A robot's ABS side cover, 3 mm thick, is held at four points by M3 button-head screws, head 5.7 across. The plastic grows and shrinks against the steel frame by up to 1 mm lengthwise between 5 and 35 °C. It must stay free to do so, yet not rattle or lift off.

The cover has slots 7.8 long and 5.8 high. Directly behind each, level with the cover's inner face, is a threaded steel seat. At the rear two it is the end of an M3 standoff, 4.2 across; at the front two it is 1.5 mm steel sheet with a 4.2 hole, in which an M3 clinch nut lies 0.6 below the face. The screw is tightened to 1 N m, which is about 1,700 N of pull.

Design what goes between screw and cover. 1,600 a year, visible from outside.

The screw must be tight and the cover loose, so the clamping force has to bypass the plastic. I use a flanged steel collar that stands through the slot on the steel seat.

Its spigot is 3.3 mm long for a 3 mm cover, which leaves 0.3 mm of play under the flange: the cover slides but can't lift. The spigot is 5.4 across. That gives 1.2 mm each way along the slot, enough for the 1 mm of movement, and 0.2 mm up and down, so the cover keeps its height.

With the steel alone, the cover could rattle in the 0.3 mm under the flange. So a soft foam ring is glued there, 9 across with a 5.5 bore and 0.5 thick. The cover squeezes it to 0.3 mm and can still slide. If the ABS sheet is 0.15 mm too thin, the gap is 0.45 mm and the ring still fills it.

With a 3.2 bore the steel section is 14.9 mm², and 1,700 N presses it with 114 MPa. The seats offer less: 5.8 mm² on the standoff's end, which makes 293 MPa, and 9.0 mm² on the sheet round the nut's hole, which makes 188 MPa. Steel pressed so locally bears about its tensile strength, some 400 MPa for collar and standoff and at least 270 MPa for soft sheet, so both hold. The flange, 9 across and 0.8 thick, overlaps the slot's long edges by 1.6 mm and carries the whole screw head.

The collar is a bar-turning job in free-cutting steel, from 10 mm bar, and the program draws it alone. The ring is a separate piece, punched from self-adhesive foam sheet. The spigot's length matters most, as it sets the play and so the ring's squeeze.

CAD program (CadQuery, mm):

```python
"""Side collar."""

import cadquery as cq

COLLAR_D, COLLAR_BORE, COLLAR_L, COLLAR_FLANGE, COLLAR_T = 5.4, 3.2, 3.3, 9, 0.8  # a side screw is tightened on its collar, and the cover slides under the flange
# A separate foam ring, 9 x 5.5 x 0.5, is glued under the flange, so that the cover can't rattle

result = (
    cq.Workplane("XY")
    .circle(COLLAR_D / 2)
    .extrude(COLLAR_L)
    .union(cq.Workplane("XY", origin=(0, 0, COLLAR_L)).circle(COLLAR_FLANGE / 2).extrude(COLLAR_T))
    .cut(cq.Workplane("XY").circle(COLLAR_BORE / 2).extrude(COLLAR_L + COLLAR_T))
)
```
